Each of a servo motor's twelve stator teeth needs insulation between its steel and its coil. Take y from the motor axis along the tooth, x across it, and z along the motor from mid-stack.

- Tooth: 4 wide and 28 long, bare from y 15.1 to 23.4. It widens into a shoe below and a yoke above, with R0.25 in the corners.
- Coil: 58 turns of 0.45 enamelled wire, wound tight; the start of the wire must be held.
- Neighbouring teeth stand 30° away, so coil and insulation stay 0.2 inside the planes at 15° on each side.
- A wiring board lies 4.2 beyond the stack's rear end.
- 200 V supply; about 120 °C; buried in resin afterwards.
- 240,000 teeth a year.

Shoe and yoke keep a closed bobbin off the tooth, so two halves close round it from the sides. At 480,000 halves a year I want one shape, not a left and a right. Each half has a tongue at one end, reaching 1.2 mm across the joint, and a notch at the other, so a second piece turned over fits the first.

It is moulded in flame-retardant PA6 with 30% glass, for the heat and the thin walls. The wall is 0.8 mm beside the tooth and over its ends, with R0.8 corners for the wire to bend round.

The inside is 28.3 mm long, 0.3 mm more than the stack: at exactly 28 mm, a stack a tenth too long would hold the halves apart. The cheeks have a 0.2 mm chamfer where they meet the tooth, as square ones would foul its R0.25 corners by 0.03 mm.

Two cheeks, 0.8 mm thick, hold the coil between y 15.9 and 22.5. They follow the slot's wedge: the inner one reaches 3.8 mm from the tooth's middle, the outer one 5.8 mm. Both run 4.2 mm past the stack, up to the board. A 1 mm groove at each end of the outer cheek traps the start of the wire.

The model, in FreeCAD:

```python
"""Insulator. One half of a tooth's bobbin; the other is the same piece turned over."""

from math import radians, tan
import FreeCAD as App
import Part
from FreeCAD import Vector

PLASTIC_DRAFT = 1
TEETH = 12
STATOR_BORE = 28
STACK_L = 28
TOOTH_W = 4
SLOT_IN = 15.1
SLOT_OUT = 23.4
LINER_T, LINER_END, CHEEK_T, CHEEK_OUT, CHEEK_GAP, TONGUE = 0.8, 0.8, 0.8, 4.2, 0.1, (1.2, 2)
WIRE_GROOVE = 1
STACK_PLAY, CHEEK_EDGE = 0.3, 0.2  # room for a long stack, and for the rounds in the tooth's corners
COIL_GAP = 0.2
TOOTH_ANGLE = 360 / TEETH
COIL_IN, COIL_OUT = SLOT_IN + CHEEK_T, SLOT_OUT - CHEEK_GAP - CHEEK_T


def slope(degrees):
    return tan(radians(degrees))


def slot_edge(y):
    """How far from a tooth's middle its coil may reach at the radius y."""
    return y * slope(TOOTH_ANGLE / 2) - COIL_GAP


def centred_box(dx, dy, dz, centre):
    return Part.makeBox(dx, dy, dz, centre - Vector(dx, dy, dz) / 2)


def cheek(y):
    """A cheek from the radius y outwards, with draft on its four sides."""
    height = slot_edge(y)
    wires = []
    for x in (0, height):
        inset = x * slope(PLASTIC_DRAFT / 2)
        y1, y2 = y + inset, y + CHEEK_T - inset
        z = STACK_L / 2 + CHEEK_OUT - inset
        wires.append(Part.makePolygon([
            Vector(x, y1, -z), Vector(x, y2, -z), Vector(x, y2, z), Vector(x, y1, z), Vector(x, y1, -z)]))
    return Part.makeLoft(wires, True, True)


inside = STACK_L + STACK_PLAY
middle, end = (COIL_IN + COIL_OUT) / 2, inside / 2 + LINER_END / 2

width, length = COIL_OUT - COIL_IN + CHEEK_T, inside + 2 * LINER_END
part = Part.makeBox(TOOTH_W / 2 + LINER_T, width, length, Vector(0, middle - width / 2, -length / 2))
part = part.makeFillet(LINER_T, [
    e for e in part.Edges if e.CenterOfMass.x > TOOTH_W / 2 and abs(e.CenterOfMass.z) > inside / 2])
part = part.multiFuse([cheek(y) for y in (SLOT_IN, COIL_OUT)]).removeSplitter()
part = part.cut(centred_box(TOOTH_W, STATOR_BORE, inside, Vector(0, middle, 0)))

# chamfers on the cheeks, along the tooth: a square bar on edge cuts each
for y in (SLOT_IN, COIL_OUT + CHEEK_T):
    centre = Vector(TOOTH_W / 2, y, 0)
    bar = centred_box(CHEEK_EDGE * 2 ** 0.5, CHEEK_EDGE * 2 ** 0.5, inside, centre)
    part = part.cut(bar.rotated(centre, Vector(0, 0, 1), 45))

part = part.fuse(centred_box(2 * TONGUE[0], TONGUE[1], LINER_END, Vector(0, middle, end))).removeSplitter()
part = part.cut(centred_box(2 * TONGUE[0] + CHEEK_GAP, TONGUE[1] + CHEEK_GAP, LINER_END, Vector(0, middle, -end)))

# groove that traps the start of the wire
for side in (-1, 1):
    centre = Vector(slot_edge(COIL_OUT), SLOT_OUT, side * (STACK_L + CHEEK_OUT) / 2)
    part = part.cut(centred_box(3 * WIRE_GROOVE, 3 * CHEEK_T, WIRE_GROOVE, centre))

result = part.removeSplitter()
Part.show(result)
```
